A blue tail light shines downward and outward from each rear motor pod of a quadcopter, and being the pod's lowest point it can meet the ground first, with up to 7.5 N. From the pod's axis and underside, the neighbours are a 1.1 mm cover with an 18.2 mm hole; a window in the outer wall (radius 12.15, 1.1 mm thick) that is 6.1 mm high and 13.8 mm wide at its top, widening downward by 3° a side; and, opposite the window, two fixed fingers at radius 10.3 to 11.2 along the arm, 3.0 to 4.2 mm either side of its middle, with tips 2.3 mm up. A lamp board with one white LED rests on the lens 2.2 mm up, and the ground is 4.5 mm below the pod; 200,000 are needed each year.

The light has to show from below and from outside, so one piece fills both the hole and the window. It is moulded in blue polycarbonate, which is clear and tough enough to be landed on.

- The disc is 18 mm across and stands 1.6 mm below the pod, which leaves 2.9 mm to the ground.
- A 19.4 mm flange rests on the cover and keeps the lens from falling out.
- An upright wall, 1.4 mm thick at the flange, fills the window and ends 0.1 mm under its top. Eleven flutes run down its outside. Its inner face leans outward by 1° as it rises, so that the mould's core draws upward; if it followed the pod's inward lean, it would trap the core by 0.07 mm over the 3.8 mm above the flange. This leaves the wall 1.25 mm thick at its top between the flutes.
- Two lugs opposite end 0.1 mm under the fingers. A knock from below is thus taken on both sides, and the lens does not tip. If the lugs take half of the 7.5 N, each bends at about 7 MPa.
- A ring, 7.2 mm outside and 5 mm inside, carries the lamp board and surrounds its LED.

The part in build123d (millimetres):

```python
"""Rear lens, on its pod's axis. z = 0 is the top of the pod, whose underside is at z = -25; the window faces +x."""

import math
from collections import namedtuple
from functools import cache
from build123d import *

THIN = 1.1  # arms, camera and battery case
DRAFT = 1.0
FINE = 0.7  # draft of bosses, ribs and seats
SHUT = 3  # lean of a notch's edge, along which the mould's halves shut on each other
GAP = 0.1  # between mouldings that nest
LAMP_RIM = (7.2, 5)  # seat of a lamp board: outside, inside
Arm = namedtuple("Arm", "rotor sweep fold hinge root bottom top rise deck ring tongue bulge")
REAR = Arm(rotor=(-104.5, 80, 29.5), sweep=153, fold=116, hinge=(-92.6, 7.8), root=(-85, -71.4), bottom=-25, top=-8.6, rise=5.8, deck=-7.9, ring=-4.1, tongue=-11.6, bulge=-23.8)
POD_R, RING_R, RING_BORE, TURRET_R = 12.15, 11.1, 10.2, 9.0
LENS_D, LENS_DROP, LENS_WINDOW = 18, 1.6, (14, 6.1)
LENS_LUG = (-11, -7.8, 2.6, 4.8)  # two on the lens's flange, opposite its window; they bear on the arm when the pod meets the ground: x, x, y, y
CUT = Mode.SUBTRACT


def tan(degrees):
    return math.tan(math.radians(degrees))


def both(half):
    """A whole outline from its half on +x."""
    return [*half, *((-p[0], *p[1:]) for p in reversed(half) if p[0])]


def outline(points, inset=0.0):
    """Sketch through anticlockwise corners (x, y) or (x, y, radius), its sides moved in by inset."""
    bends, edges = [], []
    for before, point, after in zip([points[-1], *points], points, [*points[1:], points[0]]):
        here = Vector(*point[:2])
        a, b = (here - Vector(*before[:2])).normalized(), (Vector(*after[:2]) - here).normalized()
        half = math.atan2(a.cross(b).Z, a.dot(b)) / 2
        inward, hand = Vector(0, 0, 1).cross(a + b).normalized(), math.copysign(1, half)
        here += inward * (inset / math.cos(half))
        radius = max(point[2] - hand * inset, 0.4) if len(point) > 2 else 0
        reach = radius * math.tan(abs(half))
        bends.append((here - a * reach, here + inward * (hand * radius * (1 / math.cos(half) - 1)), here + b * reach))
    for last, (start, middle, end) in zip([bends[-1], *bends], bends):
        edges.append(Edge.make_line(last[2], start))
        if start != end:
            edges.append(Edge.make_three_point_arc(start, middle, end))
    return Face(Wire(edges))


def rectangle(x0, x1, y0, y1, radius=None):
    (x0, x1), (y0, y1) = sorted((x0, x1)), sorted((y0, y1))
    return outline([(x, y, radius) if radius else (x, y) for x, y in ((x0, y0), (x1, y0), (x1, y1), (x0, y1))])


def drafted(sketch, z0, z1, angle=DRAFT, on=Plane.XY):
    """The sketch extruded from z0, where it is true to size, to z1; it narrows by angle, and widens if that is negative."""
    way = math.copysign(1, z1 - z0)
    solid = Solid.extrude(Pos(0, 0, z0) * sketch, (0, 0, z1 - z0))
    if angle:
        sides = [face for face in solid.faces() if abs(face.normal_at().Z) < 0.5]
        solid = solid.draft(sides, Plane((0, 0, z0), z_dir=(0, 0, way)), angle)
    return solid.moved(on.location)


def block(x0, x1, y0, y1, z0, z1, angle=0.0, radius=None):
    return drafted(rectangle(x0, x1, y0, y1, radius), z0, z1, angle)


def post(d, z0, z1, angle=FINE, on=Plane.XY):
    """A round boss or hole on the z axis, d across at z0."""
    plane, height = Plane((0, 0, z0), z_dir=(0, 0, z1 - z0)), abs(z1 - z0)
    solid = Solid.make_cone(d / 2, d / 2 - height * tan(angle), height, plane) if angle else Solid.make_cylinder(d / 2, height, plane)
    return solid.moved(on.location)


def along_x(points, x0, x1):
    """A profile of (y, z) from x0 to x1."""
    return drafted(outline(points), x0, x1, 0, Plane.YZ)


def mirrored(shape, plane=Plane.YZ):
    return [shape, shape.mirror(plane)]


@cache
def pod(arm, inset=0.0):
    """Three tiers: the drum, a ring, and the turret over the gear."""
    low, lean = arm.bottom - 0.5, tan(DRAFT)
    drum = [(0, low), (POD_R - inset, low), (POD_R - inset - (arm.deck - low) * lean, arm.deck - inset)]
    ring = [(RING_R, arm.deck), (RING_R - 0.1, arm.ring), (RING_BORE, arm.ring), (RING_BORE - 0.1, arm.deck)] if not inset else []
    turret = [(TURRET_R - inset, arm.deck - inset), (TURRET_R - inset - 0.12, -0.9 - 0.6 * inset), (TURRET_R - 1 - 0.6 * inset, -inset), (0, -inset)]
    with BuildPart() as shape:
        with BuildSketch(Plane.XZ):
            Polygon(*drum, *ring, *turret, align=None)
        revolve(axis=Axis.Z)
    return shape.part


LENS_RIM_Z = REAR.bottom + 2.2  # where its lamp board lies

low, seat = REAR.bottom - LENS_DROP, REAR.bottom + THIN
width, height = LENS_WINDOW
outer, inner = LAMP_RIM
with BuildPart() as lens:
    with BuildSketch(Plane.XZ):
        Polygon((0, low + 0.4), (1.1, low + 0.4), (1.3, low), (LENS_D / 2 - 0.7, low), (LENS_D / 2, low + 0.7), (LENS_D / 2, seat), (9.7, seat), (9.7, seat + 1.1),
                (LENS_D / 2 - 1.05, seat + 1.1), (LENS_D / 2 - 1.1, low + THIN), (outer / 2, low + THIN), (outer / 2 - 0.03, LENS_RIM_Z), (inner / 2 + 0.03, LENS_RIM_Z),
                (inner / 2, low + 1.6), (0, low + 1.6), align=None)
    revolve(axis=Axis.Z)
    add(mirrored(block(*LENS_LUG, seat, LENS_RIM_Z, DRAFT), Plane.XZ))
    window = along_x(both([(width / 2, seat), (width / 2 - (height - THIN) * tan(SHUT), REAR.bottom + height - GAP, 1.4)]), 4, 15)
    add((pod(REAR) - post(2 * (POD_R - 1.5), low, seat + height, -DRAFT)) & window)  # its inner face leans outward, so that the mould's core draws upward
    add((pod(REAR, 0.5) - post(19, low, 0, 0)) & block(4, 15, 0.3 - width / 2, width / 2 - 0.3, seat, seat + 1.1) - (pod(REAR, 0.4) - pod(REAR, THIN + GAP) - window))
    with PolarLocations(POD_R + 0.25, 11, -30, 66):  # flutes
        add(post(1.1, seat + 0.5, seat + height, -DRAFT), mode=CUT)

result = lens.part
```
